A robot's upper arm is a metal frame that needs a smooth skin in two halves, parted at x = 0. Design the half at negative x. It carries no load, but people will push on it. One a year.

The shoulder's axis runs along y through the origin; the arm extends toward -z. The skin meets two neighbouring skins, both round and 110 across: one on the shoulder's axis, which ends at y = -0.5, one on the arm's axis, which ends at z = -194.5. Both turn against it and may not rub.

The frame has a round of 50 mm radius on each axis, cut flat at x = -48.5. The one on the arm's axis ends at z = -96, where only its part beyond y = 7 is left; the one on the shoulder's axis reaches y = 70 at the back. The neck between them is 52 wide, 80 at its root, and reaches y = 70 too. Below z = -151 and ahead of y = 35, the neighbours' drives, 100 across, turn inside the skin. A cable loop behind it reaches y = 93. The frame has M3 threads facing -x, 7 deep, at (x, y, z) = (-48.5, 0, -142), (-26, 42, -72) and (-48.5, 42, 0).

The other half brings an M3 screw along x at y = 115, z = 0, which enters this half by 5.5 mm. It must survive repeated opening.

Two round openings at right angles, joined by a bulge over the cable loop, make a double-curved skin. For one piece, sintered PA12 needs no mould and no supports. It is smoothed and painted.

The wall is 2.5 mm. Over the 50 mm rounds of frame and drives, the inside of a 55 mm radius then leaves 2.5 mm. But toward the neck the skin narrows. With half widths of 54 and 53 in the rows at z = -108 and -91, it would leave next to nothing at the frame's edge at x = -48.5, y = 7, z = -96, and print tolerance alone could make it foul the frame. So both are 55, which leaves about 1.7 mm there along x. The frame has the same edge at x = 48.5, so the other half's designer is asked for the same two widths. The round edges stop at y = 0.5 and z = -191.5. That leaves gaps of 1 and 3 mm, so the turning skins do not touch.

Three bosses of 10 mm reach in to the frame's threads. Each ends in a 2.5 mm floor, so an M3 x 8 enters the metal by 5.5. The heads lie in 6.6 mm recesses, the middle one nearly 20 mm below the skin and the other two 1 mm, where a hand does not feel them.

Nothing of the frame stands near y = 115, so there the halves hold each other. An 11.5 mm boss has a blind hole, 4 across and 7 deep, for a heat-set brass insert. A screw cut straight into nylon would wear its thread with each opening.

The part in FreeCAD (millimetres):

```python
"""Upper arm front shell."""

import math
import FreeCAD as App
import Part
from FreeCAD import Vector

CLEAR = {3: 3.4}  # ISO 273 medium
UP = Vector(0, 0, 1)
FORE = Vector(1, 0, 0)
RIGHT = Vector(0, -1, 0)


def rod(d, at, way, length):
    return Part.makeCylinder(d / 2, length, at, way)


def flank(half, low, high, full_low, full_high):
    """Points along one side of a section, from y = -low past its widest line (x = half) to y = high; fullness 2 is an ellipse, 6 nearly square."""
    fine = []
    for k in range(-100, 101):
        turn, (reach, power) = k * math.pi / 200, (high, full_high) if k > 0 else (-low, full_low)
        fine.append(Vector(half * math.cos(turn) ** (2 / power) if abs(k) < 100 else 0, reach * abs(math.sin(turn)) ** (2 / power), 0))
    run = [0]
    for a, b in zip(fine, fine[1:]):
        run.append(run[-1] + (b - a).Length)
    points = []
    for k in range(12):
        s = run[-1] * k / 12
        i = max(n for n, r in enumerate(run) if r <= s)
        points.append(fine[i] + (fine[i + 1] - fine[i]) * ((s - run[i]) / (run[i + 1] - run[i])))
    return [*points, fine[-1]]


def even(rows, count):
    """Rows at even steps, on curves that pass through the given ones and never overshoot them."""
    steps = [max(math.dist(a[:4], b[:4]), 1) for a, b in zip(rows, rows[1:])]
    rates = [[(v - u) / h for u, v in zip(a, b)] for a, b, h in zip(rows, rows[1:], steps)]
    slopes = [rates[0], *([2 * p * q / (p + q) if p * q > 0 else 0 for p, q in zip(a, b)] for a, b in zip(rates, rates[1:])), rates[-1]]
    out = []
    for i in range(count):
        s, k = i * sum(steps) / (count - 1), 0
        while k < len(steps) - 1 and s > steps[k]:
            s, k = s - steps[k], k + 1
        t, h = s / steps[k], steps[k]
        out.append([(1 + 2 * t) * (1 - t) ** 2 * a + t * (1 - t) ** 2 * h * p + t * t * (3 - 2 * t) * b + t * t * (t - 1) * h * q for a, b, p, q in zip(rows[k], rows[k + 1], slopes[k], slopes[k + 1])])
    return out


def spline(points, start, end):
    """A cubic curve through the points at parameters 0, 1, 2 and so on, with these exact end tangents."""
    last = len(points) - 1
    poles = [points[0], points[0] + start * (1 / 3), *points[1:-1], points[-1] - end * (1 / 3), points[-1]]
    for _ in range(60):  # settles the inner poles
        for i in range(1, last):
            a = 1 / 4 if i == 1 else 1 / 6
            c = 1 / 4 if i == last - 1 else 1 / 6
            poles[i + 1] = (points[i] - poles[i] * a - poles[i + 2] * c) * (1 / (1 - a - c))
    curve = Part.BSplineCurve()
    curve.buildFromPolesMultsKnots(poles, [4] + [1] * (last - 1) + [4], [float(i) for i in range(last + 1)], False, 3)
    return curve.toShape()


def goose_neck(rows, outside, inside=None, count=26):
    """The +x half of a link that bends from one joint face to the next, between two depths under its skin (solid without the second).
    Rows: (y, z of the throat; y, z of the back; half width; widest line as a share from the throat; fullness at throat and back)."""
    rows, wires = even(rows, count), []
    for k, row in enumerate(rows):
        a, b = rows[max(k - 1, 0)], rows[min(k + 1, count - 1)]
        curves, tips = [], []
        for depth in (outside,) if inside is None else (outside, inside):
            ends = []
            for i, side in ((0, 1), (2, -1)):
                if 0 < k < count - 1:
                    run = Vector(0, b[i] - a[i], b[i + 1] - a[i + 1]).normalize()
                else:
                    run = RIGHT if k else UP
                ends.append(Vector(0, row[i], row[i + 1]) + Vector(0, run.z, -run.y) * (side * depth))
            rung = ends[1] - ends[0]
            along = Vector(rung).normalize()
            side = flank(row[4] - depth, rung.Length * row[5], rung.Length * (1 - row[5]), *row[6:])
            points = [ends[0] + rung * row[5] + along * p.y + Vector(p.x, 0, 0) for p in side]
            pace = (side[1] - side[0]).Length
            curves.append(spline(points, Vector(pace, 0, 0), Vector(-pace, 0, 0)))
            tips.append((points[0], points[-1]))
        first, last = tips[0], tips[-1]
        if inside is None:
            middle = (first[0] + first[1]) * 0.5
            edges = [curves[0], Part.makeLine(first[1], middle), Part.makeLine(middle, first[0])]
        else:
            edges = [curves[0], Part.makeLine(first[1], last[1]), curves[1], Part.makeLine(last[0], first[0])]
        wires.append(Part.Wire(edges))
    return Part.makeLoft(wires, True, False, False, 8)


WALL = 2.5  # printed shells
SEAM = 0.5  # from a seam to this skin's edge
LINK_R = 55
SHOULDER_SEAM = 192  # from the shoulder's axis to this skin's lower seam
SHOULDER_ROWS = [
    (-LINK_R, SEAM - SHOULDER_SEAM, LINK_R, SEAM - SHOULDER_SEAM, LINK_R, 0.5, 2, 2), (-55, -165, 55, -165, 55, 0.5, 2, 2), (-55, -132, 58, -138, 55, 0.5, 2, 2),
    (-49, -108, 69, -115, 55, 0.5, 2, 2.1), (-31, -91, 85, -91, 55, 0.52, 2, 2.2), (-10, -77, 103, -63, 52, 0.56, 2, 2.2), (5, -66, 121, -31, 53, 0.6, 1.9, 2.3),  # narrows only past the frame's edge
    (11, -59, 129, 3, 55, 0.6, 2, 2.3), (10, -56, 118, 36, 55, 0.54, 2, 2.2), (7, -55, 88, 53, 55, 0.5, 2, 2), (4, -55, 45, 55, 55, 0.5, 2, 2), (SEAM, -LINK_R, SEAM, LINK_R, LINK_R, 0.5, 2, 2)]

FLAT = 48.5
SHOULDER_WEB = 26
SHELL_SCREWS = [Vector(FLAT, 0, -142), Vector(SHOULDER_WEB, 42, -72), Vector(FLAT, 42, 0)]
BOSS_D, RECESS_D, BOSS_FLOOR = 10, 6.6, 2.5
INSERT_HOLE, INSERT_DEEP = 4, 7  # heat-set, M3
TIES = [Vector(0, 115, 0)]  # screws from one half into inserts in the other


def with_bosses(shell, clip, seats, ties, way):
    """A half shell with a recessed boss over each seat, and one from the parting at each tie, blind for its insert."""
    bosses = [rod(BOSS_D, spot, way, 70).common(clip) for spot in seats]
    bosses += [rod(BOSS_D + 1.5, spot, way, 70).common(clip) for spot in ties]
    half = shell.fuse(bosses).removeSplitter()
    openings = []
    for spot in seats:
        openings.append(rod(CLEAR[3], spot - way, way, 71))
        openings.append(rod(RECESS_D, spot + way * BOSS_FLOOR, way, 70 - BOSS_FLOOR))
    for spot in ties:
        openings.append(rod(INSERT_HOLE, spot - way, way, INSERT_DEEP + 1))
    for opening in openings:
        half = half.cut(opening)
    return half


shape = with_bosses(goose_neck(SHOULDER_ROWS, 0, WALL), goose_neck(SHOULDER_ROWS, WALL / 2), SHELL_SCREWS, TIES, FORE)

result = shape.mirror(Vector(0, 0, 0), FORE)
Part.show(result)
```
